- Idle wheel under the nose of a cat toy car that steers with its rear wheels. It rolls forward and back, and skids sideways in every turn.
- Datum: the wheel's centre.
- Axle: fixed steel pin, Ø1.5, 6.5 mm above the floor.
- Fork: slot 3.9 mm wide at the axle, narrowing to 3.6 mm at its roof, which lies 7 mm from the axle.
- Load: 40 N down when a hand leans on the car.
- Speed: up to about 1,750 rpm.
- Hard floors with dust and hair; no upkeep beyond cleaning.
- 200,000 a year.

Sideways skidding calls for a hard, slippery tread, so the wheel is plain acetal with no tyre. The tread is a full 1.6 mm round and has no edge to catch when the car turns. The axle's height fixes the diameter at 13 mm.

Acetal also runs directly on the steel pin. The bore has 0.15 mm of play and is straight for 2.7 mm, so 40 N presses with 40/(1.5 x 2.7) = 10 MPa.

The wheel is 3.2 mm wide. Its hub stands out to 3.3 mm, and the fork leaves about 0.5 mm of side play.

It is injection moulded and parted in its middle plane. A ring recess 0.6 mm deep in each side leaves a 2 mm web. The pin gate sits on a recess floor, where a 0.5 mm vestige can't touch the fork.

CAD program (build123d, mm):

```python
"""Nose wheel."""

from build123d import *

NOSE_R = 6.5
NOSE_WIDE = 3.2
FORK_GAP = 1.85
CHEEK_R = 4
RECESS_IN, RECESS_OUT, RECESS_DEEP = 1.8, CHEEK_R - 0.5, 0.6  # floor of the ring recess in each side of the wheel, which keeps its gate's vestige off the cheek
PIN_D = 1.5
RUN = 0.15

half = NOSE_WIDE / 2
with BuildPart() as wheel:
    with BuildSketch(Plane.XZ):
        with BuildLine():
            side = [(NOSE_R - half, half), (RECESS_OUT + 0.2, half), (RECESS_OUT, half - RECESS_DEEP), (RECESS_IN, half - RECESS_DEEP), (RECESS_IN - 0.2, FORK_GAP - 0.2),
                    (PIN_D / 2 + 0.3, FORK_GAP - 0.2), ((PIN_D + RUN) / 2, FORK_GAP - 0.5)]
            Polyline(*side, *[(r, -z) for r, z in reversed(side)])
            ThreePointArc((NOSE_R - half, -half), (NOSE_R, 0), (NOSE_R - half, half))
        make_face()
    revolve(axis=Axis.Z)

result = wheel.part
```
